Ice freezes on the wall of a soft-serve barrel and has to be shaved off at 185 rpm. This blade does it. It lies loose in a holder on the beater, so it can follow the wall and be washed apart.

- Barrel: 90 mm bore, stainless, not to be scored.
- Holder: a channel 5 wide and 14.5 deep inside, closed at both ends, 165 long.
- The channel points at the wall, leaning 40° from its tangent. From its floor to the wall is 27.9 along its middle, and 30.5 along the leading face of a 4 mm blade centred in it.
- Ice running up the blade's leading face pushes it against the wall.
- The blade must go on working after 3 mm of wear, without leaving the channel.
- Food contact, −20 °C, daily washing.
- 240 a year.

The wall must not be scored, so the blade should be the part that wears. Acetal is food-safe, slides on wet steel and stays tough in the cold.

The section is 30 × 3 mm. In the 5 mm channel that leaves 2 mm of play, so the blade moves freely and rinses out. Centred there with its heel on the channel's floor, a new blade would reach up to 0.5 mm past the wall; it leans back by less than 1° in its play instead, and its edge touches from the start. As it wears, the ice tilts it after the wall. No spring is needed, and none can get lost in the wash.

The back is bevelled over the last 8 mm down to an edge of 0.3 mm. That cuts, but doesn't crumble like a true knife edge.

The blade lies 14.5 mm deep in its channel, and stays that deep as it wears. Nothing slides it out: the ice presses square on the leading face and drags the blade toward the channel's floor. It can only tilt. A 4 mm blade would have 1 mm of play, which over 14.5 mm allows 4°. That would reach the wall until about 1.6 mm is worn off, but with a 6.5 mm bevel the corner where the bevel starts on the blade's back would meet the wall after about 1.2 mm and hold the edge off. Such a blade would miss the 3 mm by more than half.

So the blade is 3 mm thick and its bevel 8 mm long. With 2 mm of play it tilts by 8°, which is enough for about 3.8 mm of wear. The long bevel keeps the back clear of the wall all that way; with 6.5 mm it would touch after about 2.7. It stays strong enough: the beater's peak of 35 N m is about 390 N along the wall for each of its two blades, and so up to 605 N square on a face that leans 40°. Over the 15.5 mm that stand out that is 38 MPa, and acetal yields at about 65.

The bevel is the same all along, so the stock is bevelled strip, sawn to 164.4 mm. That leaves 0.6 mm of play between the channel's ends.

The part in FreeCAD (millimetres):

```python
"""Scraper."""

import FreeCAD as App
import Part
from FreeCAD import Vector

SPIDERS = (75, 246)
SPIDER_T = 6
SCRAPER_W = 30
SCRAPER_T = 3  # leaves 2 of play in the channel, in which the blade tilts as it wears


def long(span):
    return span[1] - span[0]


def outline(points):
    """A face through corners (u, v)."""
    corners = [Vector(u, v, 0) for u, v in points]
    return Part.Face(Part.makePolygon([*corners, corners[0]]))


SCRAPER_BAR_L = long(SPIDERS) - SPIDER_T
SCRAPER_L = SCRAPER_BAR_L - 0.6
SCRAPER = [(0, 0), (-SCRAPER_W, 0), (-SCRAPER_W, -SCRAPER_T), (-8, -SCRAPER_T), (0, -0.3)]

result = outline(SCRAPER).extrude(Vector(0, 0, SCRAPER_L))
Part.show(result)
```
